Under each lead-acid battery of a tracked mower lies something that takes up height differences and stops rattling. The battery measures 181 x 77 mm at its base, is 167 mm high and weighs 5.8 kg. It stands on a flat steel floor, and a steel strap holds it down with its underside 171 mm above that floor. The machine shakes all day and may stand on a 50 degree slope. For 800 machines with two batteries each, 1,600 are needed a year.

Strap and battery leave a gap of 171 - 167 = 4 mm. A hard packer would fit only one battery height; a soft one can push every battery up against its strap. I choose foam sheet 6 mm thick, which is squeezed by a third when the strap is bolted down. It then keeps pressing if the case is slightly low.

The pad measures 170 x 70 mm, so it ends 5.5 and 3.5 mm inside the battery's edges and does not bulge out when squeezed. The battery's weight alone puts 57 N/(0.17 x 0.07 m2) = 4.8 kPa on it. At 4 mm the foam must press harder than that, or the battery sinks away from its strap, as it can on upholstery foam. I therefore order soft closed-cell rubber foam that takes 14 to 35 kPa to squeeze by a quarter. Squeezed by a third, it pushes with at least 14 kPa x 0.0119 m2 = 167 N, nearly three times the weight.

A plain rectangle without holes is cut from sheet on a steel-rule die. Whether the foam keeps its spring over years of shaking is to be tested.

CAD program (build123d, mm):

```python
"""Battery pad. Squeezed by a third, it presses the battery up against its strap"""

import math
from build123d import *

PAD = (170, 70, 6)


def outline(corners):
    """The face inside corners (u, v) or (u, v, radius)."""
    ends, edges = [], []
    for before, corner, after in zip(corners[-1:] + corners[:-1], corners, corners[1:] + corners[:1]):
        p, r = Vector(*corner[:2]), corner[2] if len(corner) > 2 else 0
        a, b = (Vector(*before[:2]) - p).normalized(), (Vector(*after[:2]) - p).normalized()
        half = math.radians(a.get_angle(b)) / 2
        ends.append((p + a * (r / math.tan(half)), p + b * (r / math.tan(half))))
        if r:
            edges.append(Edge.make_three_point_arc(ends[-1][0], p + (a + b).normalized() * (r / math.sin(half) - r), ends[-1][1]))
    edges += [Edge.make_line(a[1], b[0]) for a, b in zip(ends, ends[1:] + ends[:1]) if (a[1] - b[0]).length > 1e-6]
    face = Face(Wire.combine(edges)[0])
    return face if face.normal_at().Z > 0 else -face


PAD_CORNERS = [(a * PAD[0] / 2, b * PAD[1] / 2) for a, b in ((1, -1), (1, 1), (-1, 1), (-1, -1))]

with BuildPart() as pad:
    with BuildSketch():
        add(outline(PAD_CORNERS))
    extrude(amount=PAD[2])

result = pad.part
```
